Carrying a brass wheel and driving a steel one, this pinion turns between two bronze bushes with 1.0 mm bores. The lower bush's face is zero and its bore 1.2 mm long; the upper one faces it at 3.2 and is 2.5 mm long. The brass wheel's web, with a 2.0 mm bore, lies from 0.05 to 0.75. The driven wheel has 47 teeth of module 0.2, 20 degrees, shift -0.5, stands 5.6 mm away and spans 1.1 to 2.9. At a servo's stall the pinion passes 41 mN m, and unloaded it runs at about 1,400 rpm in grease. We need 30,000 a year.

Nine teeth of module 0.2 leave a root circle of only 1.5 mm. A bore for a 1 mm axle would leave a 0.25 mm wall, so pinion and axle are one solid piece. Torsion at the root circle is then about 62 MPa.

The tooth force is 41 / 0.9 = 46 N, or 128 MPa over face width times module, which calls for case-hardened steel. Metal injection moulding forms teeth, stubs and axle together. Both journals are then ground in one holding to 0.99 mm, for 0.01 mm of play in the bushes.

The lowest 0.7 mm of the teeth is cut back to 2.04 mm and bites into the brass web. The toothed body is 3.05 mm long, which leaves 0.15 mm of end play in all. The lower journal is 1.2 mm long, the upper one 2.0 mm, and both are chamfered to find their bushes. The upper one takes about 0.55 of the tooth force, 25 N, and between the chamfers 1.6 mm of it bears, so a stall presses the bush with about 16 MPa, where sintered bronze takes about 20 at rest. At 1.2 mm only 0.8 mm would bear, under 28 N, which makes 35 MPa. The lower bush gets about 16 N on 0.85 mm, or 19 MPa: the gear that drives the brass wheel shares the driven wheel's axis, and its 41 / 4.3 = 9.5 N offsets part of the pinion's load there.

CAD program (FreeCAD, mm):

```python
"""Second pinion. Z = 0 is the lower end of the toothed body, 0.05 above the lower bush's face; WHEEL_2_Z, PINION_2_Z and OUTPUT_Z are heights above the servo's bottom face."""

import math
import FreeCAD as App
import Part
from FreeCAD import Vector

PRESSURE_ANGLE = 20
FINE = 0.2
PINION_2 = dict(module=FINE, teeth=9, shift=0.5, tip_d=2.32, thinning=0.005)  # the thinning of two mates is their backlash
ROOT_R = 0.35  # modules
TOOTH_CHAMFER = 0.2  # on the pinions' ends that slide into mesh
WHEEL_2_Z, WHEEL_2_T = 16.65, 1.9  # a cup: its rim hangs round the lower bush
WHEEL_2_WEB = 0.7
OUTPUT_Z = 21.0
END_PLAY = 0.1
PINION_2_Z = WHEEL_2_Z + WHEEL_2_T - WHEEL_2_WEB
PINION_2_L = OUTPUT_Z - END_PLAY - PINION_2_Z
WHEEL_2_BORE = 2.0
STUB_PRESS = 0.04
EDGE_BREAK = 0.1
PINION_BUSH = (1.0, 2.0, 2.5)  # over the second pinion, where most of its load goes
BUSH_PLAY = 0.01  # off the ground journals
PINION_JOURNAL_D, PINION_JOURNAL_L = PINION_BUSH[0] - BUSH_PLAY, (1.2, 2.0)  # lengths below and above the teeth; the upper bush takes more load
PIN_CHAMFER = 0.2


def gear_profile(gear, z=0.0):
    """Involute teeth with rounded roots, and one tooth on +X."""
    module, teeth, shift, tip = gear["module"], gear["teeth"], gear["shift"], gear["tip_d"] / 2
    angle = math.radians(PRESSURE_ANGLE)
    pitch, round_r = module * teeth / 2, module * ROOT_R
    base, root = pitch * math.cos(angle), pitch + module * (shift - 1.25)
    radial = base > root + 1.25 * round_r  # small gears have radial flanks under the base circle
    foot = max(base, root + round_r)
    involute = lambda a: math.tan(a) - a
    thickness = module * (math.pi / 2 + 2 * shift * math.tan(angle)) - gear["thinning"]
    half = lambda r: thickness / (2 * pitch) + involute(angle) - involute(math.acos(min(1, base / r)))
    at = lambda r, a: Vector(r * math.cos(a), r * math.sin(a), z)
    flank = [(r, half(r)) for r in (foot + (tip - foot) * share for share in (0, 0.1, 0.3, 0.65, 1))]
    bulge = round_r * (1 - math.sqrt(0.5))
    fillet_points = [(root, half(foot) + round_r / root), (root + bulge, half(foot) + bulge / root), (root + round_r if radial else foot, half(foot))]
    step = 2 * math.pi / teeth
    edges = []
    for middle in (k * step for k in range(teeth)):
        for side in (-1, 1):
            low, high = ([at(r, middle + side * a) for r, a in points] for points in (fillet_points, flank))
            straight = [[low[-1], high[0]]] if radial else []
            runs = [low] + straight + [high[:3], high[2:]]
            if side == 1:  # over the tip, down this flank and along the root to the next tooth
                over = [at(tip, middle - half(tip)), at(tip, middle), high[-1]]
                along = [low[0], at(root, middle + step / 2), at(root, middle + step - fillet_points[0][1])]
                runs = [over] + [run[::-1] for run in runs[::-1]] + [along]
            edges += [(Part.Arc(*run) if len(run) == 3 else Part.LineSegment(*run)).toShape() for run in runs]
    return Part.Face(Part.Wire(edges))


def ring(points):
    """The (radius, height) outline turned about Z."""
    corners = [Vector(r, 0, h) for r, h in points]
    face = Part.Face(Part.makePolygon(corners + corners[:1]))
    return face.revolve(Vector(0, 0, 0), Vector(0, 0, 1), 360)


def pinion(gear, z, length, wheel_bore=0.0, stub_l=0.0):
    """A pinion's teeth from z up, chamfered at the top; under a wheel they are cut back to stubs, which bite into its bore."""
    tip_r, top = gear["tip_d"] / 2, z + length
    teeth = gear_profile(gear, z).extrude(Vector(0, 0, length))
    teeth = teeth.cut(ring([(tip_r - TOOTH_CHAMFER, top), (tip_r + TOOTH_CHAMFER, top - 2 * TOOTH_CHAMFER), (tip_r + TOOTH_CHAMFER, top)]))
    if stub_l:
        stub_r = (wheel_bore + STUB_PRESS) / 2
        teeth = teeth.cut(ring([(stub_r - EDGE_BREAK / 2, z), (2 * tip_r, z), (2 * tip_r, z + stub_l), (stub_r, z + stub_l), (stub_r, z + EDGE_BREAK)]))
    return teeth


def second_pinion_body(stock=0.0):
    """The pinion is solid with its axle; stock is what the journals have for grinding."""
    axle = Part.makeCylinder(PINION_JOURNAL_D / 2 + stock, PINION_2_L + sum(PINION_JOURNAL_L), Vector(0, 0, -PINION_JOURNAL_L[0]))
    axle = axle.makeChamfer(PIN_CHAMFER + stock, [e for e in axle.Edges if isinstance(e.Curve, Part.Circle)])
    return axle.fuse(pinion(PINION_2, 0, PINION_2_L, WHEEL_2_BORE, WHEEL_2_WEB)).removeSplitter()


result = second_pinion_body()
Part.show(result)
```
